The five cooling fans of our wall-hung solar inverter ride on a tray that slides out to the left. Design the track for its front edge.

Measure from the back plate's rear face, the inverter's centre line and the tray's underside. The tray is 2.5 mm thick. Its edge lies 40 mm behind the plate and can shift 0.8 mm rearward. The plate has M5 nuts at 0 and ±300 mm, 14 mm below the tray. Fans and screw heads start 46 mm behind the plate.

A socket bracket against the plate, from 348 mm right, must stand level with the tray's underside; its arm crosses at 376 mm. The shroud lies 383.5 mm left and right, and 28.5 mm below.

Little air may run back between plate and tray. Tray and fans weigh 2 kg; at a 3 g set-down, half is 2 × 9.81 × 3 / 2 = 29 N. Outdoor air, -25 to 50 °C. 20,000 a year.

The track has one section from end to end, with a wall rising from within a shelf. A single folded sheet can't branch like that, so I saw the guide from a 6063-T6 extrusion and drill three 5.5 mm holes. At 748 mm long it ends 2 mm before the bracket's arm.

The 2 mm shelf reaches from the plate to the tray and closes the 40 mm gap, but for 9.5 mm at each end. Its top is level with the track, so the bracket can stand on it. The 24 mm foot below takes the screws.

The groove is 3.3 mm high for the 2.5 mm tray, with 0.8 mm free beside the edge. Its lips are 5.3 mm deep. They still lap the tray by 3.7 mm when it shifts rearward, and they end 1.5 mm before the fans.

If the 29 N bears on only 100 mm of length, the shelf sees 29 × 42 / (100 × 2² / 6) = 18 MPa, which is little for this alloy.

The model, in CadQuery:

```python
"""Front guide."""

import cadquery as cq

CLEAR = {3: 3.4, 4: 4.5, 5: 5.5, 6: 6.6, 8: 9}
BACK_Y = 180
TRAY_Y = 272
TRAY_Z = 152
TRAY_W = 104
TRAY_T = 2.5
GUIDE_L, GUIDE_T, GUIDE_LIP, GUIDE_PLAY, GUIDE_FOOT = 748, 2, 5.3, 0.8, 24
GUIDE_HOLES = [(-300, 138), (0, 138), (300, 138)]


def tray_guide(reach):
    """An extrusion with a groove for the tray's edge, which lies reach from the wall at y = 0; the tray runs on z = 0."""
    t, root, tip, top = GUIDE_T, reach - GUIDE_PLAY, reach - GUIDE_PLAY + GUIDE_LIP, TRAY_T + GUIDE_PLAY
    section = [
        (0, -GUIDE_FOOT), (t, -GUIDE_FOOT), (t, -t), (tip, -t), (tip, 0), (root, 0),
        (root, top), (tip, top), (tip, top + t), (root - t, top + t), (root - t, 0), (0, 0),
    ]
    guide = cq.Workplane("YZ").polyline(section).close().extrude(GUIDE_L / 2, both=True)
    for y, z, radius in [(t, -t, 1.5), (root - t, top + t, 1), (root - t, 0, 1)]:
        guide = guide.edges("|X").edges(cq.selectors.NearestToPointSelector((0, y, z))).fillet(radius)
    return guide


holes = (
    cq.Workplane("XZ", origin=(0, 0, -TRAY_Z))
    .pushPoints(GUIDE_HOLES)
    .circle(CLEAR[5] / 2)
    .extrude(-GUIDE_T)
)

result = tray_guide(TRAY_Y - TRAY_W / 2 - BACK_Y).cut(holes)
```
